The rod here links a cylinder's piston to a swivel: a ball bearing in a cup, which lets the gripper's head turn while the piston stands still. It should also close the cup. Datum: the upper face of the bearing's outer ring, z up.

The cup has an M18 × 0.75 thread, 3 mm long above the datum. The outer ring is 16 mm, and may be pressed only outside 13.5 mm, clear of its shield. The inner ring, 8.4 mm wide, turns, and with it a screw head 6.9 mm wide and 1.65 high. The piston sits at z = 29.5 and has an M4 thread 8.6 deep. In between, the rod runs in a 6 mm bush and a lip seal 6 × 9 × 2, whose free lip is 5.6 mm. At the top of its stroke, a plate with a 9.5 mm hole comes down to z = 3.5, and the bush to z = 6. Force is 65 N pulling, 87 N pushing. Cup and rod are tightened with spanners. 1,500 a year.

One piece does both jobs: a threaded plug at the foot clamps the bearing's outer ring, and the rod rises from it. It is turned from stainless 303, because the sealing surface stays bare, and ground where the seal runs.

The plug is 3 mm high, which leaves 0.5 mm to the plate at the top of the stroke. Underneath, a recess 13.5 mm wide and 0.4 deep clears the inner ring, and an 8 mm pocket 2.1 deep clears the screw head.

The spanner flats, 7 mm across, are on an 8.8 mm boss above the plug. The boss passes the plate's hole and stops 0.5 mm short of the bush, so the seal never meets a flat. At the top, a 20° cone narrows to 5.2 mm, smaller than the free lip, so the seal slides on uncut. The M4 stud's 3 mm neck carries 65 N at 9 MPa.

The model, in OpenSCAD:

```openscad
// Piston rod.

$fn = 96;

LEAD_IN = 0.3;                                  // chamfer on bores, spigots and shaft ends
SEAL_ANGLE = 20;                                // every edge that a seal passes has a cone of this slope
PLAY = 0.04;                                    // running and locating fits, taken off the shaft
PITCH = 0.7;                                    // M4
HOUSING_H = 57;
PLATE_T = 2.5;
REGISTER_H = 1;
CAP_H = 10.5;
ROD_D = 6;
STROKE = 8;
SPIGOT_H = 3;
ROD_TIP = 5.2;
CUSHION_T = 1;
ROD_STUD = 7.5;
STUD_D = 4;
STUD_LEAD_IN = 0.4;
SWIVEL_BEARING = [5, 16, 5, 8.4];               // 625: bore, outside, width, inner ring; C0 380 N or more, so 95 N of thrust
CUP_H = 9;
CUP_FLOOR = 1;
CUP_HOLE = 13.5;
CUP_THREAD = 18;
CUP_LEAD_IN = 0.5;
CUP_CLEAR = 0.5;
PLUG_RELIEF_H = 0.4;
SCREW_ROOM = [8, 2.1];                          // diameter, depth
BOSS_D = 8.8;
BOSS_H = 2.5;
BOSS_FLATS = 7;
HEAD_GAP = 22;                                  // guide body to bottom plate
GUIDE_H = 12;
GUIDE_Z = 2;
Z_BLOCK = GUIDE_Z + GUIDE_H;
Z_BOTTOM = Z_BLOCK + HEAD_GAP;
Z_HOUSING = Z_BOTTOM + PLATE_T;
Z_TOP = Z_HOUSING + HOUSING_H + PLATE_T;
Z_UNDER_TOP = Z_TOP - PLATE_T - REGISTER_H;
Z_CUP = Z_UNDER_TOP - CUP_CLEAR - STROKE - CUP_H;
Z_SWIVEL = Z_CUP + CUP_FLOOR;
Z_ROD = Z_SWIVEL + SWIVEL_BEARING[2];
Z_BARREL = Z_TOP + CAP_H;
Z_PISTON = Z_BARREL + SPIGOT_H + CUSHION_T;
ROD_L = Z_PISTON - Z_ROD;
PLUG_H = CUP_H - CUP_FLOOR - SWIVEL_BEARING[2];
eps = 0.01;

function cone_length(large, small) = (large - small) / 2 / tan(SEAL_ANGLE);

// Width and diameter of the run-out groove under an outside thread.
function relief(d) = [2 * PITCH, round(10 * (d - 1.4 * PITCH)) / 10];

module spigot(d, height, lead_in = LEAD_IN) {
    rotate_extrude()
        polygon([
            [0, 0], [d / 2, 0], [d / 2, height - lead_in],
            [d / 2 - lead_in, height], [0, height]
        ]);
}

// Threaded plug, rod and stud, with the recesses in the underside.
module shaft() {
    cone = cone_length(ROD_D - PLAY, ROD_TIP);
    groove = relief(STUD_D);
    tip = ROD_L + ROD_STUD;
    rotate_extrude()
        polygon([
            [0, SCREW_ROOM[1]],
            [SCREW_ROOM[0] / 2, SCREW_ROOM[1]],
            [SCREW_ROOM[0] / 2, PLUG_RELIEF_H],
            [CUP_HOLE / 2, PLUG_RELIEF_H],
            [CUP_HOLE / 2, 0],
            [CUP_THREAD / 2 - CUP_LEAD_IN, 0],
            [CUP_THREAD / 2, CUP_LEAD_IN],
            [CUP_THREAD / 2, PLUG_H - CUP_LEAD_IN],
            [CUP_THREAD / 2 - CUP_LEAD_IN, PLUG_H],
            [(ROD_D - PLAY) / 2, PLUG_H],
            [(ROD_D - PLAY) / 2, ROD_L - cone],
            [ROD_TIP / 2, ROD_L],
            [groove[1] / 2, ROD_L],
            [groove[1] / 2, ROD_L + groove[0]],
            [STUD_D / 2, ROD_L + groove[0]],
            [STUD_D / 2, tip - STUD_LEAD_IN],
            [STUD_D / 2 - STUD_LEAD_IN, tip],
            [0, tip]
        ]);
}

// Boss with two spanner flats, sunk slightly into the plug.
module boss() {
    translate([0, 0, PLUG_H - eps])
        intersection() {
            spigot(BOSS_D, BOSS_H + eps);
            translate([-BOSS_FLATS / 2, -BOSS_FLATS, -1])
                cube([BOSS_FLATS, 2 * BOSS_FLATS, BOSS_H + 2]);
        }
}

union() {
    shaft();
    boss();
}
```
